- Trips the inductive limit switches of a linear axis as the carriage passes.
- Datum: y = 0 is the body's side face, z = 0 the flat underside of the carriage's wing, x = 0 the carriage's middle. The wing spans y = -10 to 15.
- Switches: sensing face at y = 6, a 7 mm spot centred on z = -15.5. They sense steel at up to 3 mm.
- A guard's edge runs along y = 10.5, below z = -2.5.
- The body's top edge is bevelled, from (y -5, z -1.5) to (y 0, z -9.5).
- Travel is ±250 mm on one axis and ±150 mm on the other, with switches at ±271 and ±171 mm. They must trip 6 mm past the travel and stay tripped up to the end stops, 25 and 20 mm past it.
- No load; dust. 400 a year.

An inductive switch sees aluminium at well under half its steel range, about 1.2 mm here, so the flag is steel. It is an angle of 1.52 mm sheet, laser-cut with one bend and zinc plated.

Only 4.5 mm lies between the switch face and the guard. The blade runs there with 1.3 mm to the switch and 1.7 mm to the guard. It hangs 22 mm down, 3 mm past the sensing spot.

Length follows from the trip point. The switch centre lies 15 mm beyond the place where it must trip, so the blade reaches 15 mm each way: 30 mm in all. At the end stop it still covers the spot.

The 12 mm foot lies flat under the wing on two M3 screws, 16 mm apart, and clears the body's bevel.

CAD program (build123d, mm):

```python
"""Switch flag.

Here y = 0 is the blade's outer face, which lies at y = 8.82 from the brief's datum; x and z are as in the brief."""

import math
from build123d import *

CLEAR = {3: 3.4, 4: 4.5, 5: 5.5, 6: 6.6}
SHEET, BEND_R, SHEET_R = 1.52, 1.5, 2  # 16 gauge steel
FLAG_L, FLAG_H, FLAG_FOOT, FLAG_HOLES, FLAG_HOLE_IN = 30, 22, 12, 16, 8.3
HIGH = (Align.CENTER, Align.CENTER, Align.MAX)


def grid(dx, dy, nx=2, ny=2, x0=0, y0=0):
    return [(x0 + (i - (nx - 1) / 2) * dx, y0 + (j - (ny - 1) / 2) * dy) for j in range(ny) for i in range(nx)]


def outline(points):
    """A sketch through corners (x, y) or (x, y, radius)."""
    corners = [p[:2] for p in points]
    clockwise = sum(a[0] * b[1] - a[1] * b[0] for a, b in zip(corners, corners[1:] + corners[:1])) < 0
    with BuildSketch() as shape:
        Polygon(*(corners[::-1] if clockwise else corners), align=None)
        for x, y, r in (p for p in points if len(p) == 3):
            fillet(shape.vertices().sort_by_distance((x, y, 0))[0], r)
    return shape.sketch


def sunk(d, depth):
    """A flat-bottomed hole at each active location."""
    Cylinder(d / 2, depth, align=HIGH, mode=Mode.SUBTRACT)


def up(points, z):
    return [Location((x, y, z)) for x, y in points]


def angle_section(a, b, t=SHEET, r=BEND_R):
    """Bent sheet with its outer corner at the origin and legs to x = a and y = b."""
    sx, sy = math.copysign(t, a), math.copysign(t, b)
    return outline([(0, 0, r + t), (a, 0), (a, sy), (sx, sy, r), (sx, b), (0, b)])


with BuildPart() as flag:
    with BuildSketch(Plane.YZ):
        add(angle_section(-FLAG_FOOT, -FLAG_H))
    extrude(amount=FLAG_L / 2, both=True)
    fillet(flag.edges().filter_by(Axis.Y).group_by(Axis.Z)[0] + flag.edges().filter_by(Axis.Z).group_by(Axis.Y)[0], SHEET_R)
    with Locations(*up(grid(FLAG_HOLES, 0, ny=1, y0=-FLAG_HOLE_IN), 0)):
        sunk(CLEAR[3], SHEET)

result = flag.part
```
